- Joins two frame tubes to a rotor arm that folds down for transport.
- Datum: where the tubes' axes meet; x outward along the arm, z up.
- Tubes: 30 mm outside, at 30° either side of -x, ending 28 mm from the datum.
- The arm's socket meets this part at x = 6 mm, touching only from z = 9 upward.
- Hinge: a 6 mm pin, 22 mm long, along y at x = 14, z = -25. The arm's tongue on it is 10 mm wide. A 2.5 mm spring pin locks the hinge pin at y = 8.
- The arm must stop at 83° down; its flat sole lies 7.25 mm above the pin.
- Latch link: channel, 14.7 mm inside, on a 3 mm rivet at x = 0, z = 23; it pulls outward with 290 N.
- Cables with a 15.5 x 8 mm plug pass from the arm into either tube.
- Load: 105 N upward, 372 mm beyond the pin.
- Outdoors. 3,000 a year.

Lift gives 105 x 372 = 39 N m and the latch adds 14. That presses the upper faces together and pulls on the hinge pin with up to 1.3 kN, over and over. I want a heat-treated casting for that, so the fork is A356 in T6, gravity die-cast. One sand core forms the three passages that meet inside, wide enough for the plug.

The tube sockets are 35 mm outside and bored to 30.1 mm over 27 mm. Each is slit and closed by an M3 screw in a lug. A 2.5 mm hole, 31 mm from the datum, shows that the tube is home: it is filled only once the tube is within 1.8 mm of its seat. Nearer the mouth, at 47 mm, it would be filled with the tube 9 mm in, 18 mm short of home. The hole is on the socket's outer side, clear of the corner between the two sockets. Two hinge cheeks, 22 mm over all, leave a milled slot of 10.1 mm for the tongue. By plain sums the weakest spot is the cheeks' root: half the pull, 7.25 mm below it, and half the lift, 13.7 mm ahead, bend each cheek by 4.7 + 0.7 = 5.4 N m. On a section of 11.3 x 6.7 mm, or 143 mm³, that is some 38 MPa, still under the 60 MPa or so that A356-T6 bears over and over. Where the spring pin crosses its cheek, half the pull on about 31 mm² is some 21 MPa. The cheeks' heels meet the arm's sole at 83°. Two ears on top fit inside the latch's channel.

The part in CadQuery (millimetres):

```python
"""Fork."""

import math
import cadquery as cq

CLEAR = {3: 3.4, 4: 4.5}  # clearance holes of M3 and M4
CAST_DRAFT = 2  # die castings
LEAD_IN = 0.5


def sin(angle):
    return math.sin(math.radians(angle))


def cos(angle):
    return math.cos(math.radians(angle))


def tan(angle):
    return math.tan(math.radians(angle))


TUBE_D = 30
TUBE_BORE = TUBE_D + 0.1
STRUT_START = 28  # a strut's end inside its fork
SOCKET_D, PASSAGE_D, BRANCH_PASSAGE = 35, 26, 28
BRANCH_L = 55
JOINT_X = 6
BORE_STOCK, SAND_STOCK = 0.4, 1  # left for boring by a steel core, and by one of sand
BRANCH_WINDOW = (46.5, 7, 20)
WITNESS_X = 31  # close to the strut's end
WITNESS_D = 2.5
LUG_L, LUG_W, LUG_Z, LUG_SCREW_X, LUG_SCREW_Z, SLIT_W, SLIT_L = 11, 13, -25.5, 6.5, -21.5, 2, 20
FOLD_X, FOLD_Z, FOLD_PIN, FOLD_LUG_R, FOLD_W = 14, -25, 6, 6.6, 22
TONGUE_W = 10
FOLD_PLAY = 0.1
FOLD_STOP = 7.25
HINGE_STOCK = 0.7
HEEL, LIP = (5.5, 9.5), 0.8  # the fold's stop face, from the pin; the chamfer that the leads bend over
KEY_PIN = (2.5, 12)
FOLD_KEY_Y = 8
FOLD_RANGE = 83
LATCH_Z = 23
LATCH_PIN = 3
EAR_X, EAR_T, EAR_TOP = (-9, 5), 3.6, 28
LEVER_W = 14


def turn(angle):
    """A turn about z."""
    return cq.Location((0, 0, 0), (0, 0, 1), angle)


def placed(part, location):
    return cq.Workplane(obj=part.val().moved(location))


def half_space(origin, x_dir, normal):
    """All that lies on the normal's side of a plane."""
    return cq.Workplane(cq.Plane(origin, x_dir, normal)).rect(300, 300).extrude(150)


def branch(side):
    """In a fork: x along the strut on that side."""
    return turn(180 - 30 * side)


def rod(diameter, start, end, narrowing=0):
    """A round bar along x, which narrows by that angle from start to end."""
    length = abs(end - start)
    base, way = cq.Vector(start, 0, 0), cq.Vector(math.copysign(1, end - start), 0, 0)
    if narrowing:
        bar = cq.Solid.makeCone(diameter / 2, diameter / 2 - length * tan(narrowing), length, base, way)
    else:
        bar = cq.Solid.makeCylinder(diameter / 2, length, base, way)
    return cq.Workplane(obj=bar)


def pad(x, y, length, width, start, end, corner=0, draft=CAST_DRAFT):
    """An upright pad, length x width at height start, which narrows by its draft toward height end."""

    def outline(inset):
        sketch = cq.Sketch().rect(length - 2 * inset, width - 2 * inset)
        return sketch.vertices().fillet(corner - inset).reset() if corner else sketch

    far = outline(abs(end - start) * tan(draft)).moved(cq.Location((0, 0, end - start)))
    return cq.Workplane("XY", origin=(x, y, start)).placeSketch(outline(0), far).loft()


def clamp_lug():
    """The lug under a tube socket whose mouth is at x = 0."""
    return pad(-LUG_SCREW_X, 0, LUG_L, LUG_W, 2 - TUBE_D / 2, LUG_Z, 1.5)


def clamp_slit(length):
    return pad(-length / 2 + 1, 0, length + 2, SLIT_W + 1, LUG_Z - 1, 3 - TUBE_D / 2)


def clamp_screw_hole():
    """Clear through the cheek on +y, tapped M3 in the other."""
    origin = (-LUG_SCREW_X, 0, LUG_SCREW_Z)
    clear = cq.Workplane("XZ", origin=origin).circle(CLEAR[3] / 2).extrude(-LUG_W)
    tapped = cq.Workplane("XZ", origin=origin).circle(3 / 2).extrude(LUG_W)
    return clear.union(tapped)


def tube_core(mouth, floor, stock=BORE_STOCK):
    """The cored bore of a tube socket along x, with stock for boring."""
    return rod(TUBE_BORE - 2 * stock, mouth, floor + math.copysign(stock, mouth - floor), 1.5)


def tube_seat(mouth, floor):
    """The bore as machined, with its lead-in."""
    lead_in = rod(TUBE_BORE + 2 * LEAD_IN, mouth, mouth + math.copysign(2 * LEAD_IN, floor - mouth), 45)
    return rod(TUBE_BORE, mouth, floor).union(lead_in)


def window(x, length, width):
    return pad(x, 0, length + 0.5, width + 0.5, SOCKET_D / 2 + 1, 6, 2, 3)


def cross_hole(diameter, length, x=0, z=0):
    """A hole along y, centred on y = 0."""
    return cq.Workplane("XZ", origin=(x, 0, z)).circle(diameter / 2).extrude(length / 2, both=True)


def fork_cores():
    """The sand core's three passages, which meet in the middle."""
    cores = [rod(PASSAGE_D, JOINT_X, -JOINT_X, CAST_DRAFT)]
    for side in (1, -1):
        core = tube_core(BRANCH_L, STRUT_START, SAND_STOCK).union(
            rod(BRANCH_PASSAGE, STRUT_START + SAND_STOCK, 0, 1.5 * CAST_DRAFT)
        )
        cores.append(placed(core, branch(side)))
    return cores


def passage_lip(way):
    """The chamfer at the mouth of a passage that runs that way from the joint's face."""
    return rod(PASSAGE_D + 2 * LIP, JOINT_X, JOINT_X + 2 * LIP * way, 45)


def hinge_cheek():
    """One of the fork's hinge lugs, with stock on its inner face. Its heel stops the fold."""
    near, far = (
        (
            FOLD_X + reach * cos(FOLD_RANGE) + FOLD_STOP * sin(FOLD_RANGE),
            FOLD_Z - reach * sin(FOLD_RANGE) + FOLD_STOP * cos(FOLD_RANGE),
        )
        for reach in HEEL
    )
    top, bottom, slope = FOLD_Z + FOLD_LUG_R, far[1], (FOLD_X - JOINT_X) * tan(1.5)
    lean = tan(CAST_DRAFT)
    return (
        cq.Workplane("XZ")
        .polyline(
            [
                (FOLD_X, top),
                (JOINT_X, top + slope),
                (JOINT_X, 1 - TUBE_D / 2),
                (JOINT_X - 1, 3 - TUBE_D / 2),
                (-JOINT_X - 3, 3 - TUBE_D / 2),
                (JOINT_X - 1, bottom - 2 * slope),
                (JOINT_X, bottom - 2 * slope),
                far,
                near,
                (FOLD_X + FOLD_LUG_R, near[1] + 1),
                (FOLD_X + FOLD_LUG_R, FOLD_Z),
            ]
        )
        .threePointArc((FOLD_X + FOLD_LUG_R * cos(45), FOLD_Z + FOLD_LUG_R * sin(45)), (FOLD_X, top))
        .close()
        .extrude(-FOLD_W)
        .intersect(half_space((FOLD_X, FOLD_W / 2, FOLD_Z), (1, 0, 1), (-lean, -1, lean)))
        .intersect(half_space((FOLD_X, TONGUE_W / 2 - HINGE_STOCK, FOLD_Z), (1, 0, 1), (-lean, 1, lean)))
    )


def fork_casting():
    mitre = (cos(15), -sin(15), 0)
    leg = placed(rod(SOCKET_D, -SOCKET_D, BRANCH_L), branch(1)).intersect(
        half_space((0, 0, 0), (0, 0, 1), (-mitre[0], -mitre[1], 0))
    )
    mouth = branch(1) * cq.Location((BRANCH_L, 0, 0))
    fork = (
        rod(SOCKET_D, -SOCKET_D, JOINT_X)
        .intersect(half_space((0, 0, 0), (0, 0, 1), mitre))
        .union(leg)
        .intersect(half_space((0, 0, 0), (1, 0, 0), (0, 1, 0)))
        .union(hinge_cheek())
        .union(pad(sum(EAR_X) / 2, (LEVER_W - EAR_T) / 2, EAR_X[1] - EAR_X[0], EAR_T + 0.2, TUBE_D / 2, EAR_TOP, 1, 1.5))
        .union(placed(clamp_lug(), mouth))
        .cut(placed(clamp_slit(SLIT_L), mouth))
        .cut(placed(window(*BRANCH_WINDOW), branch(1)))
    )
    fork = fork.mirror("XZ", union=True)
    for core in (*fork_cores(), passage_lip(-1)):
        fork = fork.cut(core)
    return fork


def branch_screw(side):
    """A branch's clamp screw goes in from the outside of the fork."""
    return (
        branch(side)
        * cq.Location((BRANCH_L - LUG_SCREW_X, 0, 0))
        * turn(90 + 90 * side)
        * cq.Location((LUG_SCREW_X, 0, 0))
    )


fork = fork_casting()
witness = cq.Workplane("XZ").circle(WITNESS_D / 2).extrude(-(SOCKET_D / 2 + 1))
for side in (1, -1):
    fork = (
        fork.cut(placed(tube_seat(BRANCH_L, STRUT_START), branch(side)))
        .cut(placed(clamp_screw_hole(), branch_screw(side)))
        # on the outside of the fork; shows that the strut is home
        .cut(placed(witness, branch(side) * cq.Location((WITNESS_X, 0, 0)) * turn(90 + 90 * side)))
    )

tongue_slot = cq.Workplane("XY", origin=(-SOCKET_D / 2, 0, FOLD_Z + FOLD_STOP - SOCKET_D)).box(
    2 * SOCKET_D, TONGUE_W + FOLD_PLAY, SOCKET_D, centered=(False, True, False)
)
key_hole = (
    cq.Workplane("XY", origin=(FOLD_X, FOLD_KEY_Y, FOLD_Z))
    .circle(KEY_PIN[0] / 2)
    .extrude(3 * FOLD_LUG_R / 2, both=True)
)
fork = (
    fork.cut(tongue_slot)
    .cut(cross_hole(FOLD_PIN, SOCKET_D, FOLD_X, FOLD_Z))
    .cut(key_hole)
    .cut(cross_hole(LATCH_PIN + 0.1, SOCKET_D, 0, LATCH_Z))
)

result = fork
```
